On each side of a walking toy, one flat link turns the motion of a crank into the steps of two legs. All positions are from the crank axis, with the link level: a 2.4 mm crankpin circles it at 1.8 mm radius and 88 rpm; a fixed 1.8 mm guide peg stands 16 mm ahead, at the same height; and the legs end in 2.8 mm balls, which must ride 6.2 mm below the crankpin, 4.5 and 11.5 mm behind it, and slide a little sideways. The crank's flange and a fence leave 2.4 mm of width. A child's hand can put 5.5 N on the nearer ball or 6 N on the farther one, up or down. We need 200,000 a year.

The link rubs on a crankpin, a peg and two balls, so it is moulded in acetal. It is flat and 2 mm thick, which leaves 0.4 mm in the gap and lets the mould part in the middle.

The eye is 2.55 mm for the crankpin, with 1.1 mm of wall. The balls ride in plain holes of 2.95 mm, so they can tilt and slide sideways. A bar 4.4 mm wide joins the holes, and a 3 mm arm ties the bar to the eye.

Toward the front a 2.6 mm arm ends in an open fork with a 2 mm slot. The link travels 1.8 mm each way, and the peg's centre stays 0.5 mm inside the fork's mouth. The open end lets the prongs stop there.

The fork is the weakest place. A load of 6 N at 11.5 mm gives 6 × 11.5 / 17.8 = 3.9 N on a prong of 1 × 2 mm. Bending is 3.9 × 3.8 / 0.333, about 44 MPa, or two thirds of what acetal bears.

The part in CadQuery (millimetres):

```python
"""Rear link, about the centre of its eye, which circles the crank axis. x points to the rear and y up."""

import math
import cadquery as cq

PLAY = 0.1                          # running gap a side
HIP_Z = 9.5
HIP_Y = {1: -11.5, 2: -4.5, 3: 4.5, 4: 11.5}
TAIL_BALL_D = 2.8
CRANK_Z = 15.7
THROW = {"front": 1.5, "rear": 1.8}
CRANKPIN_D = 2.4
GUIDE_D = 1.8
LINK_RIM, TAIL_RIM, LINK_ARM, GUIDE_ARM = 1, 0.8, 3, 2.6
LINK_T, BAR_T = {"front": 1.5, "rear": 2}, {"front": 2.3, "rear": 2}       # a link, and its bar with the two holes
GUIDE_Y = {"front": 11, "rear": -16}
LINK_LEGS = {"front": (2, 1), "rear": (3, 4)}
which = "rear"
bore = CRANKPIN_D

near, far = ((HIP_Y[leg], HIP_Z - CRANK_Z) for leg in LINK_LEGS[which])
way, reach, slot, stroke = math.copysign(1, GUIDE_Y[which]), abs(GUIDE_Y[which]), GUIDE_D + 2 * PLAY, 2 * THROW[which]
link_t, bar_t = LINK_T[which], BAR_T[which]

eye = cq.Workplane("XY").circle(bore / 2 + PLAY + LINK_RIM + 0.1).extrude(link_t / 2, both=True)
leg_arm = (
    cq.Workplane("XY")
    .center(near[0] / 2, near[1] / 2)
    .slot2D(math.hypot(*near) + LINK_ARM, LINK_ARM, math.degrees(math.atan2(near[1], near[0])))
    .extrude(link_t / 2, both=True)
)
guide_arm = (
    cq.Workplane("XY")
    .center(way * (reach - 4) / 2, 0)
    .slot2D(reach - 4 + GUIDE_ARM, GUIDE_ARM)
    .extrude(link_t / 2, both=True)
)
fork = (
    cq.Workplane("XY")
    .box(stroke + 3, slot + 2 * LINK_RIM, link_t)
    .translate((way * (reach - 1), 0, 0))
    .edges("|Z")
    .edges(cq.selectors.NearestToPointSelector((way * (reach - 2.5 - stroke / 2), -slot / 2 - LINK_RIM, 0)))
    .chamfer(0.65)
)
guide_slot = (
    cq.Workplane("XY")
    .center(way * (reach + 1), 0)
    .slot2D(stroke + 2.4 + slot, slot)
    .extrude(link_t, both=True)
)
crank_hole = cq.Workplane("XY").circle(bore / 2 + PLAY * 0.75).extrude(link_t, both=True)

bar = (
    cq.Workplane("XY")
    .center((near[0] + far[0]) / 2, near[1])
    .slot2D(abs(far[0] - near[0]) + TAIL_BALL_D + 2 * TAIL_RIM, TAIL_BALL_D + 2 * TAIL_RIM)
    .extrude(bar_t / 2, both=True)
)
tail_holes = (
    cq.Workplane("XY")
    .pushPoints([near, far])
    .circle(TAIL_BALL_D / 2 + PLAY * 0.75)
    .extrude(bar_t, both=True)
)

result = (
    eye.union(leg_arm)
    .union(guide_arm)
    .union(fork)
    .cut(guide_slot)
    .cut(crank_hole)
    .union(bar)
    .cut(tail_holes)
    .edges("%CIRCLE")
    .filter(lambda e: e.IsClosed())
    .chamfer(0.2)
)
```
